We need 200 a year of the arm that carries the left drive wheel of an indoor serving robot and lets it follow the floor. Take the axle line as datum, with the arm's inner face as zero outward. The arm hinges 120 mm ahead and 23 mm below, on a tube with a 20 mm spigot. A 40 mm bearing housing sits on the axle line, held by four M6 screws on a 52 mm circle, and a pin with an 8 mm spigot that takes gearhead torque goes 72 mm ahead. A 30 mm coil spring pushes down around a fixed vertical 10 mm rod, 60 mm behind and 26 mm outward; its foot is 3 mm above the axle line. The arm swings 5.5° each way above a chassis plate 47 mm below the axle, and the wheel runs from 48 to 88 mm outward. With the suspension bottomed the wheel carries 343 N, and the stop presses where the spring does.

Everything except the spring's foot lies in one plane, so the arm is a 5 mm laser-cut S235 plate with one tab bent outward. Mild steel also lets the hinge tube and the torque pin be welded in before zinc plating.

Bottomed, spring and stop together put 343 × 120/180 = 229 N on the tab. It acts 23.5 mm outward of the plate's middle, so it twists the 18 mm deep neck just ahead of the tab with 5.4 N m: 5,400 / (0.28 × 18 × 5²) = 43 MPa in shear. The wheel's own load, 65.5 mm out, leaves 343 × 65.5 − 5,400 = 17,000 N mm to twist the 41 mm deep section behind the hinge, or 54 MPa. S235 bears both. The tab ends 43 mm out, 5 mm short of the wheel.

Its 17 mm hole lies 1 mm behind the rod, because the tab moves about 3 mm forward as it rises but little more than 1 mm back as it drops. The housing's hole is 40.3 mm, which leaves room for plating.

The lower rear edge is rounded at 32 mm about the axle. At full droop it clears the chassis plate by 3.4 mm, where a square corner would leave about 0.5 mm.

The model, in build123d:

```python
"""Left swing arm. The origin is on the axle line at the arm's inner face; X runs rearward, Y up and Z outward.

SWING_IN, TAB_TOP and the sizes ending in _X, _Y or _Z are places on the robot or along the arm: outward from the robot's middle, rearward from the axle, or up from the floor.
"""

import math
from build123d import *

SPIGOT_PLAY = 0.2
WHEEL_D = 150
AXLE_Z = WHEEL_D / 2
GEAR_PCD = 52
TORQUE_Y = -72
TORQUE_SPIGOT = 8
HOUSING_D = 40
HOUSING_PLAY = 0.3  # round the housing in the swing arm's laser-cut, plated hole
SWING_T = 5
PIVOT_R = 18
SWING_IN, PIVOT_Y, PIVOT_Z = 122, -120, 52  # the pivot lies low and far ahead, so that braking takes only 0.43 of its force off the wheel
PIVOT_DROP = AXLE_Z - PIVOT_Z
ROD_X = 148
ROD_Y = 60
TAB_TOP, TAB_HOLE, TAB_SHIFT = 78, 17, 1  # the hole lies a little behind the rod, as the tab swings mostly forward
CLEAR = {3: 3.4, 4: 4.5, 5: 5.5, 6: 6.6, 8: 9}
SIDES = (1, -1)


def grid(dx, dy, x=0, y=0):
    return [(x + i * dx / 2, y + j * dy / 2) for i in SIDES for j in SIDES]


GEAR_HOLES = grid(GEAR_PCD / math.sqrt(2), GEAR_PCD / math.sqrt(2))


def holes(d, places):
    """Round holes in the sketch that is open."""
    with Locations(*places):
        Circle(d / 2, mode=Mode.SUBTRACT)


def folded(points, thickness, width):
    """A strip bent in X and Z along its middle line, with an inside radius of one thickness."""
    with BuildPart() as part:
        with BuildLine(Plane.XZ):
            FilletPolyline(*points, radius=1.5 * thickness)
        start, way = (Plane.XZ.from_local_coords(Vector(p)) for p in points[:2])
        with BuildSketch(Plane(start, x_dir=(0, 1, 0), z_dir=way - start)):
            Rectangle(width, thickness)
        sweep()
    return part.part


tab, eye = TAB_TOP - AXLE_Z - SWING_T / 2, Vector(PIVOT_Y, -PIVOT_DROP)
over, ahead, under = (eye + Vector(PIVOT_R, 0).rotate(Axis.Z, turn) for turn in (110, 180, 275))
with BuildPart() as part:
    with BuildSketch() as plan:
        with BuildLine():
            Polyline(over, (-32, 32), (ROD_Y + 19, 32), (ROD_Y + 19, 14), (32, 14), (32, 0))
            RadiusArc((32, 0), (0, -32), 32)  # round like the gearhead, to clear the base plate at full droop
            Polyline((0, -32), (-32, -32), under)
            ThreePointArc(under, ahead, over)
        make_face()
        fillet(plan.vertices().filter_by(lambda v: (round(v.X), round(v.Y)) in ((32, 14), (ROD_Y + 19, 32))), 4)
        holes(HOUSING_D + HOUSING_PLAY, [(0, 0)])
        holes(20.3, [eye])
        holes(TORQUE_SPIGOT + SPIGOT_PLAY, [(TORQUE_Y, 0)])
        holes(CLEAR[6], GEAR_HOLES)
    extrude(amount=SWING_T)
    with Locations(Plane((ROD_Y, 0, 0), x_dir=(0, 1, 0), z_dir=(0, 0, 1))):
        add(folded([(14, SWING_T / 2), (tab, SWING_T / 2), (tab, ROD_X - SWING_IN + 17)], SWING_T, 38))
    with Locations(Plane((ROD_Y + TAB_SHIFT, tab, ROD_X - SWING_IN), z_dir=(0, 1, 0))):
        Cylinder(TAB_HOLE / 2, 2 * SWING_T, mode=Mode.SUBTRACT)

result = part.part
```
